When two curved magnets are glued into a motor's steel tube, something has to set their depth and angle. That is this part's whole job; it then stays in the motor. x is measured from the tube's front end, angles from the middle of one magnet.

- Tube: bore 72.5 mm to x = 5, then a shoulder down to 70. A key in the bore at 63° is 3.5 mm wide and 0.8 high.
- The front shield's spigot reaches in to x = 3 and must not touch the part.
- Magnets: 120° arcs at 0° and 180°, radii 28 and 35 mm, starting at x = 12.
- Two M5 bolts pass at 32 mm radius, at 90° and 270°.
- An armature 54.8 mm across turns inside.
- Warm motor air beside a live winding; flame-retardant.
- 20,000 a year, bonded in place.

A flat ring with posts does the job in one moulding. PBT with glass stays stiff when warm, insulates, and comes in a V0 grade.

The ring is 1.6 mm thick and sits on the tube's shoulder from x = 3.4 to 5, which leaves 0.4 mm to the spigot. Its 56 mm bore clears the armature. A notch at the rim takes the tube's key and so fixes the angle.

Each magnet stands on two ribs, 40° either side of its middle, whose tips are at x = 12. Two longer fingers, just outside its ends, run 5 mm up its sides and stop it turning. All are 2.2 mm thick at the foot and drafted by 1°. The fingers are placed so that, after draft, their faces stand only 0.05 mm off the magnet where it starts.

Two 5.5 mm holes pass the bolts. The gate sits on a 1 mm flat on the rim, so its stub can't touch the tube.

The model, in FreeCAD:

```python
"""Magnet spacer. Keyed in the tube's front register, it sets both magnets' angle and depth. z is the motor's x, and the poles lie on X"""

import math
import FreeCAD as App
import Part
from FreeCAD import Vector

STOCK = 0.4  # here it only lengthens the cutter for the key's notch, which passes right through the ring
DRAFT = 1
M5_CLEAR = 5.5
TUBE_WALL = 5
REGISTER_D = 72.5
SPIGOT_L = 3
STAKE_ANGLE = 55
STAKE_W = 3.5
STAKE_DEPTH = 0.8
STAKE_PLAY = 0.3  # in the notches that take them: half a degree
TAIL_TURN = -8  # tie bolts, magnets, brushes and encoder are clocked so about the axis
TIE_R = 32
MAGNET_X = 12
MAGNET_ARC = 120
GLUE = 0.05
REGISTER_L, SPACER_T, SPACER_BORE, SPACER_RIB_T, FINGER_L = 5, 1.6, 56, 2.2, 5  # the spacer stays clear of the front plate's spigot
GATE_FLAT = 1  # on the spacer's rim: it keeps the gate's vestige off the tube
AXIS = Vector(0, 0, 1)


def lean(height, degrees):
    return abs(height) * math.tan(math.radians(degrees))


def ring(bore, outside, length):
    return Part.makeCylinder(outside / 2, length).cut(Part.makeCylinder(bore / 2, length))


def stake_key(start):
    """The notch that takes the tube's key."""
    width = STAKE_W + STAKE_PLAY
    corner = Vector(REGISTER_D / 2 - STAKE_DEPTH - 0.3, -width / 2, start)
    return Part.makeBox(TUBE_WALL, width, SPIGOT_L + STOCK, corner)


def rib(x1, x2, y, bottom, top):
    """A radial rib along X, drafted on all four sides."""
    sections = []
    for z in (bottom, top):
        inset = lean(z - bottom, DRAFT)
        half = SPACER_RIB_T / 2 - inset
        sections.append(Part.makePolygon([
            Vector(x1 + inset, y - half, z),
            Vector(x2 - inset, y - half, z),
            Vector(x2 - inset, y + half, z),
            Vector(x1 + inset, y + half, z),
            Vector(x1 + inset, y - half, z),
        ]))
    return Part.makeLoft(sections, True, True)


inner, outer, start = SPACER_BORE / 2 + 1, REGISTER_D / 2 - 2, REGISTER_L - SPACER_T
beside = SPACER_RIB_T / 2 - lean(MAGNET_X - REGISTER_L, DRAFT) + GLUE

spacer = ring(SPACER_BORE, REGISTER_D - 2 * GLUE, SPACER_T).translated(Vector(0, 0, start))
spacer = spacer.cut(Part.makeBox(GATE_FLAT, REGISTER_D, SPACER_T, Vector(REGISTER_D / 2 - GATE_FLAT, -REGISTER_D / 2, start)))

ribs = []
for angle, shift, top in ((MAGNET_ARC / 3, 0, MAGNET_X), (MAGNET_ARC / 2, beside, MAGNET_X + FINGER_L)):  # a magnet stands on two ribs, between two fingers
    for side in (1, -1):
        for turn in (0, 180):
            ribs.append(rib(inner, outer, side * shift, REGISTER_L, top).rotated(Vector(), AXIS, side * angle + turn))
spacer = spacer.multiFuse(ribs).removeSplitter()

for y in (TIE_R, -TIE_R):
    spacer = spacer.cut(Part.makeCylinder(M5_CLEAR / 2, REGISTER_L, Vector(0, y, 0)))
spacer = spacer.cut(stake_key(start).rotated(Vector(), AXIS, STAKE_ANGLE - TAIL_TURN))

result = spacer
Part.show(result)
```
